This hollow shaft carries a welding robot's wrist and turns it inside the fixed forearm. Measured from its rear end, two 6010 bearings (50 × 80 × 16) sit at 16 to 32 mm and 236 to 252 mm. Their outer rings rest on housing shoulders that face away from each other, and an M50 × 1.5 locknut with a tabbed washer goes behind the rear one. The drive flange meets the rear end with a 28 mm pilot and eight M4 screws on a 37 mm circle. The wrist's face lies at 272 mm, with a 40 mm recess 4 mm deep and six M5 threads on a 66 mm circle; the housing bore there is 83 mm. Cables need at least 22 mm inside. Loads are 40 N m of steady bending at the front bearing, three times that in motion, and 43 N m of torque. The robot's shoulder has little torque to spare, so mass counts. Yearly need: 1,500.

Mass far out on the arm is costly and the stresses are low, so I choose 7075-T6. The shaft weighs about 1.1 kg, where steel would be 3.0. Its waist, 46 mm outside and 25 inside, has a modulus of 8,700 mm³, so 120 N m gives 14 MPa. Steady bending tilts the front by 40,000 × 220 / (3 × 71,000 × 200,600) = 0.2 mrad at most, a sag that changes with the arm's pose but repeats in each.

It is turned from bar, with both bearing seats and the thread in one chucking so that they run true to each other. Once past the rear seat, the front bearing slides freely along the waist until it meets its own seat and a 56 mm shoulder. The locknut then draws both inner rings toward each other and takes out the play. A milled keyway holds the washer's tab.

The front flange is 79 mm across and 10 mm thick, which leaves 2 mm all round in the housing. A 3 mm spigot centres the wrist. The rear end has a 28 mm recess and eight M4 threads for the drive flange.

The part in build123d (millimetres):

```python
"""Roll shaft, front end up; z runs from the robot's elbow axis, so the rear end lies at z = 182."""

import math
from collections import namedtuple
from build123d import *

X, Y, Z, ORIGIN = Vector(1, 0, 0), Vector(0, 1, 0), Vector(0, 0, 1), Vector(0, 0, 0)
FOREARM = 640
STOCK = 3  # on cast faces that are machined
PLAY = 0.04  # of a pilot in its bore
FIT = 0.01  # of a ball bearing on its k5 shaft or in its N7 bore
LEAD = 0.5  # lead-in chamfer
CONE = 30  # angle of a lead-in that an O-ring passes
POINT = 140  # of the drills
PITCH = {3: 0.5, 4: 0.7, 5: 0.8, 6: 1, 8: 1.25, 10: 1.5, 12: 1.75}
CLEAR = {3: 3.4, 4: 4.5, 5: 5.5, 6: 6.6, 8: 9, 10: 11, 12: 13.5}
Bolts = namedtuple("Bolts", "d count m start", defaults=[0])
SHAFT_BOLTS = Bolts(37, 8, 4, 22.5)
FOREARM_END = 452
ROLL_REAR, ROLL_BEARINGS, WRIST_BOLTS = 182, (198, 418), Bolts(66, 6, 5)
WRIST_REAR = FOREARM_END + 2 - FOREARM


def frame(at, way, across=None):
    """A plane at a point, facing that way."""
    way = Vector(way).normalized()
    if across is None:
        across = X if abs(way.X) < 1e-6 else Y if abs(way.Y) < 1e-6 else Z.cross(way)
    return Plane(origin=at, x_dir=across, z_dir=way)


def polar(r, angle, z=0):
    return Vector(r * math.cos(math.radians(angle)), r * math.sin(math.radians(angle)), z)


def spots(points, at=ORIGIN, way=Z, across=None):
    plane = frame(at, way, across)
    return [plane.from_local_coords(Vector(p)) for p in points]


def circle(bolts, at=ORIGIN, way=Z, across=None):
    return spots([polar(bolts.d / 2, bolts.start + 360 * k / bolts.count) for k in range(bolts.count)], at, way, across)


def hull(circles, grow=0):
    """The face inside a band round circles (x, y, radius), taken anticlockwise."""
    rings = [(Vector(x, y), r + grow) for x, y, r in circles]
    pairs = list(zip(rings, rings[1:] + rings[:1]))
    out = [math.degrees(math.atan2((b - a).Y, (b - a).X) - math.acos((r - s) / (b - a).length)) for (a, r), (b, s) in pairs]
    edges = []
    for k, ((a, r), (b, s)) in enumerate(pairs):
        middle = out[k - 1] + (out[k] - out[k - 1]) % 360 / 2
        edges += [Edge.make_three_point_arc(*(a + polar(r, t) for t in (out[k - 1], middle, out[k]))),
                  Edge.make_line(a + polar(r, out[k]), b + polar(s, out[k]))]
    return Face(Wire(edges))


def oblong(w, h, r, x=0, y=0):
    """The corner circles of a rounded rectangle."""
    return [(x + i * (w / 2 - r), y + j * (h / 2 - r), r) for i, j in ((-1, -1), (1, -1), (1, 1), (-1, 1))]


def outline(points):
    """The face inside corners (x, y) or (x, y, radius)."""
    corners = []
    for before, p, after in zip(points[-1:] + points[:-1], points, points[1:] + points[:1]):
        here, r = Vector(p[:2]), p[2] if len(p) > 2 else 0
        u, v = (Vector(before[:2]) - here).normalized(), (Vector(after[:2]) - here).normalized()
        half = math.radians(u.get_angle(v)) / 2
        corners.append([here + u * (r / math.tan(half)), here + (u + v).normalized() * (r / math.sin(half) - r),
                        here + v * (r / math.tan(half))] if r else [here])
    edges = []
    for a, b in zip(corners, corners[1:] + corners[:1]):
        edges += [Edge.make_three_point_arc(*a)] if len(a) == 3 else []
        edges.append(Edge.make_line(a[-1], b[0]))
    return Face(Wire(edges))


def prism(face, plane, start, end):
    return Solid.extrude(plane.offset(start) * face, plane.z_dir * (end - start))


def chamfered(profile):
    """The corners (radius, z) of a turned profile given as (diameter, z) or (diameter, z, chamfer)."""
    points, out = [Vector(p[0] / 2, p[1]) for p in profile], []
    for k, p in enumerate(profile):
        sides = [points[k - 1], points[(k + 1) % len(points)]]
        out += [points[k] + (s - points[k]).normalized() * p[2] for s in sides] if len(p) > 2 else [points[k]]
    return [(p.X, p.Y) for p in out]


def turned(profile, plane=Plane.XY):
    return plane * Solid.revolve(Plane.XZ * outline(chamfered(profile)), 360, Axis.Z)


def ring(outside, bore, start, end, plane=Plane.XY):
    return turned([(bore, start), (outside, start), (outside, end), (bore, end)], plane)


def block(x, y, z):
    return Solid.make_box(x[1] - x[0], y[1] - y[0], z[1] - z[0], Plane((x[0], y[0], z[0])))


Cut = namedtuple("Cut", "kind at way d depth size across pitch cone", defaults=[None, None, 0, 0])


def holes(points, way, d, depth):
    return [Cut("drill", p, way, d, depth) for p in points]


def tapped(points, way, m, depth, pitch=None):
    return [Cut("tap", p, way, m, depth, pitch=pitch or PITCH[m]) for p in points]


def flat(at, way, size, height=STOCK + 1, corner=10, across=None):
    """A rectangular face or pocket floor through the point."""
    return [Cut("flat", at + way * height, way, 2 * corner, height, size, across)]


def core_of(cut):
    """The drill for a tapped or reamed hole, and how much deeper it goes."""
    return (round(cut.d - cut.pitch, 2), 3 * cut.pitch) if cut.kind == "tap" else (round(2 * cut.d) / 2 - 0.25, 1) if cut.kind == "ream" else (cut.d, 0)


def point_length(d):
    return d / 2 / math.tan(math.radians(POINT / 2))


def lead_of(cut):
    """The width of a lead-in, and its angle to the axis."""
    return (cut.cone, CONE) if cut.cone else (LEAD, 45)


def removed(cut):
    """The metal that a feature takes away."""
    plane, d, deep = frame(cut.at, cut.way, cut.across), cut.d, -cut.depth
    if cut.kind == "flat":
        return prism(hull(oblong(*cut.size, d / 2)), plane, deep, 0)
    if cut.kind == "vee":
        section = outline([(-d / 2, 0), (0, deep), (d / 2, 0)])
        return turned([(0, 0), (d, 0), (0, deep)], plane) + prism(section, Plane(cut.at, plane.y_dir, plane.x_dir), 0, cut.size[0])
    if cut.kind == "slit":
        return plane * block((0, cut.depth + 1), (-cut.size[0] / 2, cut.size[0] / 2), (-d / 2, d / 2))
    if cut.kind == "spigot":
        return turned([(d - 2 * LEAD, 0), (d, -LEAD), (d, deep), (d + 40.5, deep), (d + 40.5, 0)], plane)
    if cut.kind == "seat":
        lead, angle = lead_of(cut)
        return turned([(0, 0), (d + 2 * lead, 0), (d, -round(lead / math.tan(math.radians(angle)), 3)), (d, deep), (0, deep)], plane)
    if cut.kind in ("bore", "face", "sink"):
        return ring(d, 0, deep, 0, plane)
    core, spare = core_of(cut)
    below = [(core, deep), (core, deep - spare)] if spare else []
    return turned([(0, 0), (d, 0), (d, deep), *below, (0, deep - spare - point_length(core))], plane)


def machine(cuts):
    """Takes the features out of the part in hand."""
    for cut in (c for c in cuts if c.kind == "flat"):
        add(removed(cut), mode=Mode.SUBTRACT)
    for kinds in (("face",), ("spigot", "bore"), ("seat", "sink"), ("drill", "ream", "tap"), ("vee", "slit")):
        if tools := [removed(c) for c in cuts if c.kind in kinds]:
            add(tools, mode=Mode.SUBTRACT)


ROLL_END = FOREARM + WRIST_REAR
ROLL_SHAFT = [(28, ROLL_REAR, LEAD), (47, ROLL_REAR, LEAD), (47, ROLL_REAR + 2), (50, ROLL_REAR + 2, 1), (50, ROLL_BEARINGS[0]), (50 + FIT, ROLL_BEARINGS[0] + 1), (50 + FIT, ROLL_BEARINGS[0] + 18), (46, ROLL_BEARINGS[0] + 24),
              (46, ROLL_BEARINGS[1] - 8), (50 + FIT, ROLL_BEARINGS[1] - 2), (50 + FIT, ROLL_BEARINGS[1] + 16), (56, ROLL_BEARINGS[1] + 16), (56, ROLL_END - 10),
              (79, ROLL_END - 10, LEAD), (79, ROLL_END, LEAD), (40 - PLAY, ROLL_END), (40 - PLAY, ROLL_END + 3, LEAD), (25, ROLL_END + 3, 3), (25, ROLL_REAR + 6), (28, ROLL_REAR + 6)]
ROLL_SHAFT_CUTS = [*tapped(circle(SHAFT_BOLTS, Z * ROLL_REAR), -Z, 4, 10), *holes(circle(WRIST_BOLTS, Z * ROLL_END), Z, CLEAR[5], 11),
                   *flat(Vector(22.25, 0, ROLL_REAR + 8), X, (6.2, 24), 3, 3)]  # keyway for the lock washer
profile = ROLL_SHAFT
cuts = ROLL_SHAFT_CUTS

with BuildPart() as part:
    with BuildSketch(Plane.XZ):
        Polygon(*chamfered(profile), align=None)
    revolve(axis=Axis.Z)
    machine(cuts)

result = part.part
```
